A 430 g mini centrifuge must not creep over a smooth bench while its rotor spins at 100 turns a second. Its feet fix to a 2 mm thick plate whose underside is 6.5 mm above the bench, in nine 3 mm holes on an egg-shaped line that passes 85 mm ahead of the spin axis, 57 mm behind it and about 58 mm to each side; a shell wall stands at least 5 mm outside that line and ends 5.5 mm up. The bench may be wet with water or ethanol, and 20,000 units a year are planned.

Separate feet would mean many small pieces to place, so one ring carries them all. It is 6.4 mm wide and 2 mm thick, which leaves at least 1.8 mm to the shell wall.

Below it stand 36 studs, 4.5 mm high and a little over 5 mm across. Liquid can escape between them, so the rubber still meets the bench when it is wet. Their lower edges are rounded by 0.6 mm.

Nine pegs, one at every fourth stud, go through the plate. Each ends in a barb 4 mm wide that tapers to 2 mm, so it finds a 3 mm hole, is pushed through by the stud under it and then holds without glue or screws. It can't be pulled through, as its tip jams 0.75 mm short of the plate's upper face. NBR is soft enough to strip those barbs out of a simple pressed mould, and it grips the bench.

The part in build123d (millimetres):

```python
"""Foot ring."""

import math
from build123d import *

plan = [(-92.5, 0), (-90.5, 17), (-81.5, 35), (-66, 50.5), (-44, 60), (-22, 64), (-2, 65), (18, 63.5), (37, 60), (52, 55.5), (61.5, 49), (64.5, 33), (65, 16), (65, 0)]
crown = 109
nose_form, tail_form, side_form = (0.08, 2.7), (0.21, 7), (0.05, 3.7)  # lean, and fullness of the dome
wall = 2
skirt_z = 5.5
bottom_z = 6.5
stud_count, stud_d, stud_inset, ring_w, ring_t, peg_d, peg_every = 36, 5.4, 7, 6.4, 2, 3, 4
UP = (Align.CENTER, Align.CENTER, Align.MIN)


def outline(z, inset):
    """The closed section of the skin at height z, inset inside it."""
    rise = z / (crown - inset)
    nose, tail, side = -plan[0][0], plan[-1][0], max(y for _, y in plan)
    shrink = lambda size, lean, full: (1 - inset / size) * (1 - lean * rise) * math.sqrt(1 - rise**full)
    half = []
    for x, y in plan:
        length, form = (nose, nose_form) if x < 0 else (tail, tail_form)
        corner = math.hypot(x / length, y / side) ** rise**4  # corners round off toward the crown
        half.append((x * shrink(length, *form) / corner, y * shrink(side, *side_form) / corner, z))
    points = half[::-1] + [(x, -y, z) for x, y, z in half[1:-1]]
    return Wire([Edge.make_spline(points, periodic=True, parameters=list(range(len(points) + 1)))])


stud_line = outline(skirt_z, stud_inset)
studs = [(p.X, p.Y) for p in (stud_line @ ((k + 0.5) / stud_count) for k in range(stud_count))]
pegs = studs[1::peg_every]

with BuildPart() as ring:
    with BuildSketch(Plane.XY.offset(bottom_z)):
        add(Pos(Z=-skirt_z) * Face(outline(skirt_z, stud_inset - ring_w / 2), [outline(skirt_z, stud_inset + ring_w / 2)]))
    extrude(amount=ring_t, dir=(0, 0, -1))
    with Locations(studs):
        Cone(stud_d / 2 - 0.1, stud_d / 2 + 0.1, bottom_z - ring_t, align=UP)
    fillet(ring.edges().group_by(Axis.Z)[0], 0.6)
    with Locations([(x, y, bottom_z) for x, y in pegs]):
        Cylinder(peg_d / 2, wall, align=UP)
        with Locations((0, 0, wall)):
            Cone(peg_d / 2 + 0.5, peg_d / 2 - 0.5, 2.5, align=UP)

result = ring.part
```
